- Job: join a gearmotor's shaft to the plastic track sprocket of a small robot, and set the sprocket's distance from the motor.
- Datum: the motor's mounting face; distances run outward along the shaft.
- Shaft: 4 mm, 3.5 mm over a flat that runs from 4 to 12 mm, where the shaft ends.
- Mounting sheet and screw heads: sheet to 2 mm, heads to 4.4 mm; the nearest head edge is 8.6 mm from the shaft's axis.
- Sprocket: boss face at 19 mm, 11.4 mm across. Its hexagon socket, 6.05 to 6.14 mm across flats, runs to 27.6 mm, and a round 7 mm hole from there to the outer screw seat at 29.4 mm.
- An M3 x 8 screw with a 9 mm washer, 0.8 mm thick, holds the sprocket on; the hub may be squeezed by 0.05 mm at most.
- Torque 0.35 N m at stall; track pull 14 N at 31.5 mm.
- 8,000 a year.

A plastic hub on a 4 mm shaft would have little to grip, so a metal piece takes the flat and offers the sprocket a larger hexagon. I turn it from 6061-T6 bar, then mill the hexagon and tap the cross hole.

The 4.02 mm bore is 8 mm deep with a flat floor. Pushed home on the shaft's end at 12 mm, the coupling starts at 4 mm, and its 15 mm body puts the shoulder at 19 mm with no measuring. An M3 set screw 4.2 mm from the end bears on the shaft's flat.

The hexagon is 6 mm across flats, with corners turned to 6.8 mm. It is 10.35 mm long and ends 0.05 mm below the screw seat. The washer therefore lands on metal after squeezing the hub by just that much. The end is threaded M3 for 9 mm, enough for the 7.2 mm of screw past the washer.

CAD program (CadQuery, mm):

```python
"""Coupling: z runs outward from its motor end, which lies 4 mm from the motor's mounting face."""

import math

import cadquery as cq

OVERALL_W = 193
LEAD = 0.3  # lead-in chamfers
TRACK_W = 45
TRACK_X = OVERALL_W / 2 - TRACK_W
SHEET = 2
EAR_X = 37  # from the robot's middle to the motor's mounting face
SHAFT_L = 12
COUPLING_D, COUPLING_L, COUPLING_GAP = 11, 15, 2
COUPLING_BORE = 4.02  # bored to slide on the 4 mm D shaft
COUPLING_BORE_L = SHAFT_L - SHEET - COUPLING_GAP  # its flat floor stops on the shaft's end, which sets the sprocket's distance from the motor
HEX_AF = 6
HEX_CORNER_D = 6.8
LOCK_Z = 4.2
HEX_THREAD_L = 9  # M3
COUPLING_X = EAR_X + SHEET + COUPLING_GAP
SPROCKET_INSET = 0.7
WALL = 1.8
SPIGOT_Z = 12.4
HUB_SQUEEZE = 0.05
SPROCKET_X = TRACK_X + SPROCKET_INSET
BOSS_Z = COUPLING_X + COUPLING_L - SPROCKET_X
SCREW_SEAT_Z = SPIGOT_Z + WALL
HEX_L = SCREW_SEAT_Z - BOSS_Z - HUB_SQUEEZE
M3 = 3
M3_CORE = 2.5

r, neck, end, bore = COUPLING_D / 2, HEX_CORNER_D / 2, COUPLING_L + HEX_L, COUPLING_BORE / 2
coupling = (
    cq.Workplane("XZ")
    .polyline([
        (bore + LEAD, 0), (r - LEAD, 0), (r, LEAD), (r, COUPLING_L - LEAD), (r - LEAD, COUPLING_L), (neck, COUPLING_L), (neck, end - 2 * LEAD), (neck - 2 * LEAD, end),
        (M3 / 2, end), (M3 / 2, end - HEX_THREAD_L), (M3_CORE / 2, end - HEX_THREAD_L), (M3_CORE / 2, COUPLING_BORE_L), (bore, COUPLING_BORE_L), (bore, LEAD)])
    .close()
    .revolve(360, (0, 0), (0, 1))
)
hex_r = HEX_AF / 2 / math.cos(math.radians(30))
hex_corners = [(hex_r * math.cos(math.radians(a)), hex_r * math.sin(math.radians(a))) for a in range(30, 390, 60)]
around_hex = (
    cq.Workplane("XY", origin=(0, 0, COUPLING_L))
    .circle(r)
    .polyline(hex_corners)
    .close()
    .extrude(HEX_L)
)
lock_hole = cq.Workplane("YZ").center(0, LOCK_Z).circle(M3 / 2).extrude(r)  # M3 for the lock screw

result = coupling.cut(around_hex).cut(lock_hole)
```
